The thigh cuff of our exoskeleton is a hard shell, 2 mm thick and 70 mm high, open toward the other leg. It needs a soft lining between shell and wearer.

Measured round the shell's outside from the middle of its two mounting screws, the shell runs 254 mm forward and 257 mm rearward. Its tightest bends have a 62 mm inner radius. The screws are M6, 22 mm apart, with 11.4 mm heads that stand 1.3 mm proud inside the shell, and the technician must reach them from inside when he sets the cuff's tilt. Rivet heads stand 2.4 mm proud inside the shell.

Firm fitting pads, 76 × 60 mm, go on top and press with up to 250 N. The wearer can't feel a sore forming. Sweat, daily use; two per machine, 100 a year.

Someone without feeling in the legs must not lie on a rivet. Foam 5 mm thick covers the 2.4 mm heads with as much again. Under a fitting pad 250 N spreads over 4,560 mm², about 0.055 MPa. That would flatten a soft open-cell foam, which soaks up sweat too, so I take closed-cell polyethylene foam of 45 kg/m³. It gives way by about a quarter, to 3.75 mm, and still covers the heads by over 1 mm.

I cut it flat by laser and bond it in, as 5 mm foam follows a 62 mm radius without being formed. A cutting die isn't worth its price for 100 a year.

The strip is 66 mm high and stops 5 mm short of each end of the shell, so that its edges don't peel when the leg goes in. Along its middle it is about 480 mm long, less than the shell's outside because it lies inside the bends. The corners are rounded by 8 mm.

A round flap in a 35 mm circle lies over the screws. Their heads span 33.4 mm, so one circle clears both at any tilt. A plain hole would leave the heads bare, only 3.7 mm below the foam's face, and slack flesh can sink that far into a 35 mm hole. So the laser cuts a 0.4 mm slit round the circle and leaves 15 mm uncut at its front, and the disc stays on as a flap, 5 mm thick over the heads, which the technician folds back. The screws stand one above the other, so the fold is clear of their heads. The flap's back gets no glue. The heads lift it by 1.3 mm; pressed flush with the lining, it still covers them by 3.7 mm.

The model, in CadQuery:

```python
"""Thigh cuff liner, drawn bent as it lies in the shell.

X runs backward and Y toward the other leg. The origin is in line with the middle of the two screws,
6 mm outside the shell, on the outer face of the hoop that carries it.
"""

from math import atan2, cos, pi, sin, tan
import cadquery as cq

FRONT, REAR, WIDTH, HEIGHT, WRAP, TUCK = 152, 130, 178, 70, 70, 28
HOOP_T = 6
LINER_T = 5
CUFF_R = 64
CUFF_T = 2
TUCK_RUN = 104
CUFF_ACCESS = 35
SLIT, FLAP_HINGE = 0.4, 15  # width of the laser's slit round the screws, and what it leaves uncut at the front
CORNER = 8

# The shell's outside bends round six centres, with straights between them
lean = atan2(TUCK, TUCK_RUN)
foot = TUCK_RUN + CUFF_R * tan(lean / 2)
bottom = HOOP_T + CUFF_R
low = HOOP_T + TUCK + CUFF_R * tan((pi / 2 - lean) / 2)
high = HOOP_T + WIDTH - CUFF_R
half = (high - low) / 2  # from the middle of the front or rear straight to its end
front_end = (40 - half) / CUFF_R
rear_end = (WRAP - 5 - half) / CUFF_R

bends = [  # centre x, centre y, first angle, last angle
    (CUFF_R - FRONT, high, pi - front_end, pi),
    (CUFF_R - FRONT, low, pi, 1.5 * pi - lean),
    (foot - FRONT, bottom, 1.5 * pi - lean, 1.5 * pi),
    (REAR - foot, bottom, 1.5 * pi, 1.5 * pi + lean),
    (REAR - CUFF_R, low, 1.5 * pi + lean, 2 * pi),
    (REAR - CUFF_R, high, 0, rear_end),
]

# Along the outer side to the rear end, and back along the inner side
outer_r = CUFF_R - CUFF_T
inner_r = outer_r - LINER_T
arcs = [(outer_r, x, y, a, b) for x, y, a, b in bends]
arcs += [(inner_r, x, y, b, a) for x, y, a, b in reversed(bends)]

section = cq.Workplane("XY")
for i, (r, x, y, a, b) in enumerate(arcs):
    start, middle, end = ((x + r * cos(t), y + r * sin(t)) for t in (a, (a + b) / 2, b))
    section = section.lineTo(*start) if i else section.moveTo(*start)
    section = section.threePointArc(middle, end)

wall = section.close().extrude((HEIGHT - 4) / 2, both=True)

# Round the corners of both ends, on the short edges through the thickness
wall = (
    wall.edges("%LINE")
    .filter(lambda e: abs(e.Length() - LINER_T) < 1e-3)
    .fillet(CORNER)
)

# the flap over the screws, drawn flat; their heads lift it by 1.3 mm
slit_plane = cq.Workplane("XZ", origin=(0, HOOP_T + CUFF_T + LINER_T + 1, 0))
hinge = (
    slit_plane.center(-CUFF_ACCESS / 2, 0)
    .rect(CUFF_ACCESS, FLAP_HINGE)
    .extrude(LINER_T + 2)
)
slit = (
    slit_plane.circle(CUFF_ACCESS / 2)
    .circle(CUFF_ACCESS / 2 - SLIT)
    .extrude(LINER_T + 2)
    .cut(hinge)
)

result = wall.cut(slit)
```
